Two of these run lengthwise, 680 mm between centres, as the backbone of a single-axle trailer for fruit bins. Measured from the front end, each rests on cross tubes centred at 540 and 3,660 mm and on the axle at 1,800 mm, has a cross tie 60 mm wide meeting its inner face at 50 and 850 mm and mudguard stays 40 mm wide under it at 1,444 and 2,156 mm, and carries uprights on its top at 1,440, 2,500 and 3,600 mm. Behind the axle the load on each is 2.2 kN at 2,500 mm, 1.2 kN at 3,600 mm and 1.3 kN at 3,660 mm, doubled on rough orchard ground; the yearly need is 40.

Everything behind the axle hangs from it, so the moment peaks there: 2.2 x 0.70 + 1.2 x 1.80 + 1.3 x 1.86 = 6.1 kN m.

I use 80 x 120 x 5 mm hollow section in S355, standing on its narrow side. Its section modulus is about 60,000 mm³, which gives 102 MPa at rest and 204 MPa on a doubled bump, against a yield of 355 MPa. A closed section also resists twist when one wheel drops into a rut.

The rail is one piece, 3,700 mm long, sawn square. A joint near the axle would put a weld right across the most stressed section. The front end reaches 20 mm past the first tie, and the rear end is flush with an 80 mm cross tube. There are no holes: cross tubes, ties, stays and uprights are all welded to its flat faces, and it's painted with the finished frame.

The part in CadQuery (millimetres):

```python
"""Trailer rail. z runs from its front end to the rear; y is up on the trailer."""

import cadquery as cq

CORNER = 1.5  # the tube's outer corner radius, in walls
TRAILER_SECTION = (80, 120, 5)
TRAILER_FROM = 5900
TRAILER_TO = 9600

length = TRAILER_TO - TRAILER_FROM

w, h, wall = TRAILER_SECTION
bore = (
    cq.Workplane("XY")
    .rect(w - 2 * wall, h - 2 * wall)
    .extrude(length)
    .edges("|Z")
    .fillet((CORNER - 1) * wall)
)
tube = (
    cq.Workplane("XY")
    .rect(w, h)
    .extrude(length)
    .edges("|Z")
    .fillet(CORNER * wall)
    .cut(bore)
)

result = tube
```
